- Purpose: joins the thick inner tube of an octocopter's arm to the thin outer one, in line.
- Inner tube: 55 mm outside, 53.4 mm bore. Its end is the datum.
- Outer tube: 35 mm outside, 33.4 mm bore. It starts 22 mm further out.
- Load: the motor lifts with up to 85 N, 230 mm out from the datum.
- Two 3.5 mm leads and a signal pair pass through.
- The joints must keep the motor upright even if the adhesive ages. One 3 mm blind rivet per tube is allowed, from underneath: 10 mm inside the inner tube's end, and 12.5 mm inside the outer tube's start.
- The outside should run smoothly from tube to tube. Rain and sun.
- 240 a year.

Both tubes are thin, so the part goes inside them and is bonded over a large area. The laps are 53.1 and 33.1 mm across, which leaves 0.15 mm of adhesive all round. They are 20 and 25 mm long; the smaller diameter gets the longer lap. Chamfered ends help them in.

Between the tubes a cone runs from 55 to 35 mm, flush with both skins, with a shoulder for each tube to stop on.

The wall is 1.3 mm in the laps. The tightest section is where the small lap leaves the cone: 85 N x 208 mm = 17.7 N m there gives about 18 MPa, low for 6061-T6. The bore never falls below 30.5 mm, plenty for the leads.

It is turned from tube, large end first. Both rivet holes are drilled in one jig, since their line is what keeps the motor upright. Anodising prepares the laps for bonding, and paint covers the cone.

The part in build123d (millimetres):

```python
"""Reducer."""

from build123d import *

GLUE = 0.15
SCREW_CLOCK = (45, 135, 225, 315)  # round the arm, from its top
UNDERNEATH = (180,)
INNER_D, INNER_WALL, INNER_END = 55, 0.8, 770
OUTER_D = 35
OUTER_WALL = 0.8
OUTER_START = 792
REDUCER_LAPS, REDUCER_WALL = (20, 25), 1.3
RIVET_HOLE_D = 3.1


def round_arm(radius, z, clock=SCREW_CLOCK):
    """Places round an arm's axis, z pointing away from it."""
    return [Pos(0, 0, z) * Rot(0, 0, a) * Pos(radius, 0, 0) * Rot(0, 90, 0) for a in clock]


def outline(rows, plane=Plane.XY):
    """A sketch through corners (u, v) or (u, v, corner radius)."""
    with BuildSketch() as sketch:
        Polygon(*[r[:2] for r in rows], align=None)
        for r in rows:
            if len(r) > 2:
                fillet(sketch.vertices().sort_by_distance(r[:2])[0], r[2])
    return plane * sketch.sketch


def turned(outside, inside):
    """The half section of a round piece, from its outer and inner contour, both running up z."""
    return outline(outside + inside[::-1], Plane.XZ)


BIG_RIVET_Z = -REDUCER_LAPS[0] / 2
SMALL_RIVET_Z = OUTER_START - INNER_END + REDUCER_LAPS[1] / 2
REDUCER_CONE = OUTER_START - INNER_END
BIG_LAP_R, SMALL_LAP_R = INNER_D / 2 - INNER_WALL - GLUE, OUTER_D / 2 - OUTER_WALL - GLUE
REDUCER_END = REDUCER_CONE + REDUCER_LAPS[1]
REDUCER_OUT = [(BIG_LAP_R - 0.5, -REDUCER_LAPS[0]), (BIG_LAP_R, 1 - REDUCER_LAPS[0]), (BIG_LAP_R, 0), (INNER_D / 2, 0), (INNER_D / 2, 1), (OUTER_D / 2, REDUCER_CONE),
               (SMALL_LAP_R, REDUCER_CONE), (SMALL_LAP_R, REDUCER_END - 1), (SMALL_LAP_R - 0.5, REDUCER_END)]
REDUCER_IN = [(BIG_LAP_R - REDUCER_WALL, -REDUCER_LAPS[0]), (BIG_LAP_R - REDUCER_WALL, 1), (SMALL_LAP_R - REDUCER_WALL, REDUCER_CONE), (SMALL_LAP_R - REDUCER_WALL, REDUCER_END)]
REDUCER_RIVETS = round_arm(INNER_D / 2, BIG_RIVET_Z, UNDERNEATH) + round_arm(OUTER_D / 2, SMALL_RIVET_Z, UNDERNEATH)  # in line: they keep the motor upright

with BuildPart() as reducer:
    revolve(turned(REDUCER_OUT, REDUCER_IN), Axis.Z)
    with Locations(*REDUCER_RIVETS):
        Hole(RIVET_HOLE_D / 2, 4)

result = reducer.part
```
